A satellite receiver stands above a drone's body, clear of the power leads, on a short carbon mast. Please design the mast's foot. Datum: the cover's outer surface on the centre line, under the mast.

The cover is a 0.75 mm plastic skin, curved across, and falls towards the tail at about 15° here. The mast is vertical, 6 mm outside and 4 mm inside; its lower end stands 3 mm above the datum. The receiver weighs 24 g, with its middle about 84 mm up, and sees 4 g. Its 3 mm lead runs down inside the mast and through a slot in the cover, 12 mm long fore and aft and 6 mm wide.

Two 2.2 × 6.5 mm tapping screws come up from inside the cover, square to its surface, 6 mm to the left and right of the centre. Twenty a year, outdoors.

The load is tiny: 24 g at 4 g is 0.94 N, or 79 N mm at the skin. What matters is that a vertical mast stands on a surface that slopes 15° and curves. A printed PA12 foot takes the cover's exact shape on its underside, so it sits without rocking or packing.

The base is 18 mm across, wide enough for both screws and to spread the tilting load on thin skin. The screws bite into 1.8 mm holes, square to the surface like the screws themselves.

Above the base a short cone leads to a collar of 8.4 mm, whose top stands about 16 mm above the skin. The mast goes 13 mm into a 6.2 mm socket with a lead-in and is bonded. The socket ends in a step, so it sets the mast's height. From there a 4.4 mm hole carries on down for the lead.

The part in FreeCAD (millimetres):

```python
"""Mast foot. Stands on the cover, and is screwed from inside it.

Drawn at its place in the airframe: X to the left, Y to the tail, Z up from the wing's chord plane. The brief's datum lies at (0, -500, 69.1).
"""

import math
import FreeCAD as App
import Part
from FreeCAD import Vector

LEAD_IN = 0.5  # chamfer at the mouths of bores and sockets
BODY_ROWS = [  # y, half width, height of the upper half, height of the pod on it, half width of the pod, depth of the lower half
    (-970, 6, 6, 0, 6, 6), (-945, 22, 22, 0, 20, 26), (-900, 46, 43, 0, 40, 52), (-850, 68, 59, 0, 60, 69),
    (-790, 88, 70, 0, 80, 81), (-730, 101, 73, 2, 90, 84), (-660, 109, 66, 10, 96, 74), (-590, 121, 55, 21, 96, 60),
    (-530, 136, 48, 26, 88, 54), (-480, 152, 48, 16, 76, 54), (-420, 175, 53, 1, 66, 57), (-350, 209, 56, 0, 60, 61),
    (-285, 251, 57, 0, 60, 63), (-216, 302, 57, 0, 60, 63), (-170, 341, 56, 0, 60, 63), (-110, 405, 55, 0, 60, 62), (-22, 530, 54, 0, 60, 60)]
NOSE_Y, FORK_Y = BODY_ROWS[0][0], BODY_ROWS[-1][0]
SHELL, COVER_LAP = 0.75, 5  # mean wall; the upper shell is a cover, whose skirt laps over the lower one
CHINE = 5  # each half ellipse starts at this angle, which gives its rim draft
MAST_Y = -500
MAST_FOOT_D = 18
MAST_SCREW_X = 6


def sin(a):
    return math.sin(math.radians(a))


def cos(a):
    return math.cos(math.radians(a))


def faired(rows, s):
    """The row at station s, on smooth curves through the given rows."""
    k = min(max(sum(r[0] <= s for r in rows) - 1, 0), len(rows) - 2)
    rate = lambda i: [(b - a) / (rows[i + 1][0] - rows[i][0]) for a, b in zip(rows[i], rows[i + 1])]
    slope = lambda i: [2 * p * q / (p + q) if p * q > 0 else 0 for p, q in zip(rate(max(i - 1, 0)), rate(min(i, len(rows) - 2)))]
    h = rows[k + 1][0] - rows[k][0]
    t = (s - rows[k][0]) / h
    return [(1 + 2 * t) * (1 - t) ** 2 * a + t * (1 - t) ** 2 * h * p + t * t * (3 - 2 * t) * b + t * t * (t - 1) * h * q
            for a, b, p, q in zip(rows[k], rows[k + 1], slope(k), slope(k + 1))]


def body_height(x, y):
    """Height of the body's outside over the chord plane."""
    _, half, high, pod, pod_half, _ = faired(BODY_ROWS, y)
    arc = (math.sqrt(1 - (x / half * cos(CHINE)) ** 2) - sin(CHINE)) / (1 - sin(CHINE))
    return high * arc + pod * max(1 - (x / pod_half) ** 2, 0) ** 1.5


def body_line(y):
    half = faired(BODY_ROWS, y)[1]
    across = [-half * cos(CHINE + (180 - 2 * CHINE) * k / 24) / cos(CHINE) for k in range(25)]
    return [(x, body_height(x, y)) for x in across]


def inset(s, depth):
    """The points of the body's section at station s, moved in by depth square to the surface."""
    here, before, after, points = body_line(s), body_line(s - 0.5), body_line(s + 0.5), []
    for k, (u, z) in enumerate(here):
        a, b = here[max(k - 1, 0)], here[min(k + 1, len(here) - 1)]
        du, dz = ((q - p) / math.dist(a, b) for p, q in zip(a, b))
        slope = abs((after[k][1] - before[k][1]) * du - (after[k][0] - before[k][0]) * dz)
        step = depth * min(math.hypot(1, slope), 3)
        if abs(dz) > 0.25 and step * du > 0.4 * z - 1e-6:  # near the rim it moves in sideways
            points.append((u + (step - 0.4 * z * du) / dz, round(0.6 * z, 6)))
        elif k == len(here) - 1:
            points.append((u, z - step / du))
        else:
            points.append((u + step * dz, z - step * du))
    return points


def curve(points):
    spline = Part.BSplineCurve()
    spline.interpolate(Points=points, Parameters=[float(k) for k in range(len(points))])
    return spline.toShape()


def straights(*points):
    return [Part.LineSegment(a, b).toShape() for a, b in zip(points, points[1:])]


def skin_face(s, depth):
    """A face of the cover, from the foot of its skirt on one side to that on the other. The skirt has draft."""
    points = inset(s, depth)
    flare = body_line(s)[-1][0] - inset(s, SHELL)[-1][0] + 0.3
    points = [(u + math.copysign(flare, u) * max(1 - min(k, len(points) - 1 - k) / 3, 0) ** 2, z) for k, (u, z) in enumerate(points)]
    start, end = (points[0][0] - 0.3, -COVER_LAP), (points[-1][0] + 0.3, -COVER_LAP)
    return Vector(start[0], s, start[1]), [Vector(u, s, z) for u, z in points], Vector(end[0], s, end[1])


def skin_section(s, outer, inner):
    """The outline of the cut through a shell that lies between two depths under the surface."""
    (a_start, a, a_end), (b_start, b, b_end) = skin_face(s, outer), skin_face(s, inner)
    return Part.Wire([curve(a), *straights(a[-1], a_end, b_end, b[-1]), curve(b), *straights(b[0], b_start, a_start, a[0])])


BODY_STATIONS = [NOSE_Y + (FORK_Y - NOSE_Y) * k / 36 for k in range(37)]


def body_skin(outer=0, inner=SHELL):
    return Part.makeLoft([skin_section(y, outer, inner) for y in BODY_STATIONS], True, False, False, 8)


def on_body(x, y):
    """The placement on the body's outside there, with Z facing out."""
    h = lambda dx, dy: body_height(x + dx, y + dy)
    normal = Vector(h(-0.5, 0) - h(0.5, 0), h(0, -0.5) - h(0, 0.5), 1).normalize()
    return App.Placement(Vector(x, y, h(0, 0)), App.Rotation(Vector(0, 0, 1), normal))


def bore(d, depth, mouth):
    """The tool for a bore with a lead-in, down from its mouth."""
    down = Vector(0, 0, -1)
    hole = Part.makeCylinder(d / 2, depth, mouth, down)
    return hole.fuse(Part.makeCone(d / 2 + LEAD_IN, d / 2, LEAD_IN, mouth, down))


MAST_PLANE = on_body(0, MAST_Y)
MAST_NORMAL = MAST_PLANE.Rotation.multVec(Vector(0, 0, 1))
MAST_Z = round(MAST_PLANE.Base.z) + 3

skin = body_skin()

shoulder = Vector(0, MAST_Y, MAST_Z + 6)
part = Part.makeCylinder(MAST_FOOT_D / 2, 16, shoulder - Vector(0, 0, 16))
part = part.multiFuse([
    Part.makeCone(MAST_FOOT_D / 2, 4.2, 3, shoulder),
    Part.makeCylinder(4.2, 7, shoulder),
]).removeSplitter()

part = part.cut(Part.makeCylinder(2.2, 40, shoulder - Vector(0, 0, 20)))
part = part.cut(bore(6.2, 13, Vector(0, MAST_Y, MAST_Z + 13)))
for s in (1, -1):
    part = part.cut(Part.makeCylinder(0.9, 13, MAST_PLANE.multVec(Vector(s * MAST_SCREW_X, 0, -6.5)), MAST_NORMAL))

below = Part.makeBox(40, 40, 20, Vector(-20, -20, -20 - SHELL + 0.1))
part = part.cut(below.transformed(MAST_PLANE.toMatrix()))
part = part.cut(skin)

result = part
Part.show(result)
```
